- Joins a robot arm's first joint drive to the cart. Datum: the top of a 12 mm steel mounting plate, on the joint's axis.
- The plate has a 116 mm hole, four M8 threads and two 6 mm dowels, all on a 132 mm circle. Seen from above and counted anticlockwise from the cart's right, the threads are at 45, 135, 225 and 315 degrees, the dowels at 90 and 270.
- The drive drops in from above. Its 105 mm flange must seat 44 mm below the datum; below that it has a 90.92 mm pilot 8 mm long, then an 84 mm body.
- Eight M4 screws on a 98 mm circle come down through the drive and reach 8 mm past the seat. A 3 mm pin on that circle, at 45 degrees and midway between two screws, sets its angle.
- The turning column above has its face 13 mm over the datum.
- The roof's hole round the foot is 154 mm.
- Load: 200 N m of tilt, 165 N m of twist.
- 120 a year.

Sinking the drive through the plate keeps the arm low, so the foot is a pot with a rim. All its important faces are round about one axis, which suits turning, here from thick 6061-T6 tube.

The rim is 150 mm across and 12 mm thick; its top lies 1 mm under the column's face. The pot is 114 mm outside and 106.5 mm inside, clearing both plate and drive. Its 3.75 mm wall has a section modulus of about 34,700 mm³, so 200 N m gives only 6 MPa.

At the bottom a ledge 15 mm thick is bored 91 mm for the pilot. It is tapped through for the M4 screws, whose 8 mm of engagement is twice their diameter, as aluminium wants. A 3.2 mm hole takes the pin. Four 9 mm screw holes and two 6.1 mm dowel holes finish the rim.

The model, in FreeCAD:

```python
"""Arm foot; z = 0 is the rim's top, 12 mm above the datum on the plate."""

import math
import FreeCAD as App
import Part
from FreeCAD import Vector


def sin(degrees):
    return math.sin(math.radians(degrees))


def cos(degrees):
    return math.cos(math.radians(degrees))


def around(pcd, count, start=0):
    return [(pcd / 2 * cos(start + k * 360 / count), pcd / 2 * sin(start + k * 360 / count)) for k in range(count)]


CLEAR = {3: 3.4, 4: 4.5, 5: 5.5, 6: 6.6, 8: 9}
LEAD = 0.5  # lead-in chamfer
SOCKET_D = 106.5
SEAT_L = 15
FOOT_D, FOOT_T, FOOT_PCD, FOOT_POT, FOOT_DOWEL = 150, 12, 132, 114, 6
RING_SCREWS = 8
CLOCK_HOLE = 3.2

# Large drive
m, flange_l, pilot_d, ring_pcd, ring_t = 4, 45, 91, 98, 7
ring_z = flange_l + ring_t
ring_top = ring_z + m
ring_holes = around(ring_pcd, RING_SCREWS, 22.5)
clock_hole = around(ring_pcd, 1, 45)


def profile(*points):
    """Half section of a round piece from (diameter, z) corners; a third number chamfers that corner."""
    corners = [Vector(p[0] / 2, 0, p[1]) for p in points]
    outline = []
    for i, p in enumerate(points):
        corner = corners[i]
        if len(p) == 3:
            for other in (corners[i - 1], corners[(i + 1) % len(corners)]):
                side = other - corner
                outline.append(corner + side * (p[2] / side.Length))
        else:
            outline.append(corner)
    return Part.Face(Part.makePolygon(outline + outline[:1]))


def on_top(z, points):
    return [Vector(x, y, z) for x, y in points]


def drill(shape, places, d, depth):
    return shape.cut([Part.makeCylinder(d / 2, depth, p, Vector(0, 0, -1)) for p in places])


FOOT_BOLTS, FOOT_DOWELS = around(FOOT_PCD, 4, 45), around(FOOT_PCD, 2, 90)

seat, end = -ring_top, -ring_top - SEAT_L
half = profile((pilot_d, end, LEAD), (FOOT_POT, end, 1), (FOOT_POT, -FOOT_T), (FOOT_D, -FOOT_T, LEAD), (FOOT_D, 0, 1), (SOCKET_D, 0, LEAD), (SOCKET_D, seat), (pilot_d, seat, LEAD))
foot = half.revolve(Vector(0, 0, 0), Vector(0, 0, 1), 360)
foot = drill(foot, on_top(0, FOOT_BOLTS), CLEAR[8], FOOT_T)
foot = drill(foot, on_top(0, FOOT_DOWELS), FOOT_DOWEL + 0.1, FOOT_T)
foot = drill(foot, on_top(seat, ring_holes), m, SEAT_L)
foot = drill(foot, on_top(seat, clock_hole), CLOCK_HOLE, SEAT_L)

result = foot
Part.show(result)
```
